Stems slide lengthwise under the knife frame of our harvester head, and this part is the surface they slide on. We build 60 heads a year, with one in each.

Measure forward from the frame's rear face. Four cross plates with arches of radius 400 sit on the part's back, at 0 to 19, 121 to 134, 236 to 248 and 585 to 604. Lengthwise plates also stand on it, with inner faces 101 either side of the middle; the thickest is 12.7.

A toothed measuring wheel, 160 in diameter and 12.7 thick, runs in the middle plane and must reach the bark. At its lowest, its axle is 385 forward and 45 above the arches' crown; from there it only rises.

The grapple arms press stems up against the part with at most 56 kN in all. Bark, grit and resin pass constantly.

A stem needs a smooth trough, so the bed is one S355 plate, 12.7 thick, cut flat with its slot and then rolled to an outer radius of 400 to fit the arches. It is 604 long, from the rear face of the first cross plate to the front face of the last.

It spans 17° to each side. That puts the edges of its back 117 from the middle, just outside the lengthwise plates, whose outer faces reach 114.

If 56 kN lies along the crown, the 450 of length outside the wheel's slot takes 124 N/mm, over a span of 202 between those plates. Taken as a flat strip, the bending stress is 6 × (124 × 202 / 4) / 12.7² = 233 MPa, about two thirds of what S355 yields at.

The slot for the wheel is 24 wide and 154 long. At the bed's back, the lowest wheel cuts a chord of 132, so at least 9 remains at each end for chips to fall clear, and nearly 6 on each side.

CAD program (CadQuery, mm):

```python
"""Bed. Z runs forward from the frame's rear face, and X up from the axis of the arches, 400 below their crown."""

import math
import cadquery as cq


def polar(r, angle, centre=(0, 0)):
    return centre[0] + r * math.cos(math.radians(angle)), centre[1] + r * math.sin(math.radians(angle))


T13 = 12.7
T19 = 19.05
FRONT_Y = -740
REAR_Y = -174
BED_R = 400
BED_ARC = 17


def lever(plane, a, b, r):
    """Two equal circles, one above the other, and the tangents between them."""
    return (
        cq.Workplane(plane)
        .center(a[0], (a[1] + b[1]) / 2)
        .slot2D(b[1] - a[1] + 2 * r, 2 * r, 90)
    )


def rolled(radius, t, arc, length, slot):
    """Plate rolled about Z over arc degrees to each side of +X, with the slot cut square to its inner face."""
    core = (
        cq.Workplane("XY")
        .lineTo(*polar(radius, -arc))
        .threePointArc((radius, 0), polar(radius, arc))
        .close()
        .extrude(length)
        .cut(slot)
    )
    face = core.faces("%CYLINDER").faces(">X").val()
    return cq.Workplane(obj=face.thicken(t))


KNIFE_PIN_LENGTH = REAR_Y - FRONT_Y + 2 * T19


def make_bed():
    slot = lever("YZ", (0, 320), (0, 450), 12).extrude(BED_R)
    return rolled(BED_R - T13, T13, BED_ARC, KNIFE_PIN_LENGTH, slot)


result = make_bed()
```
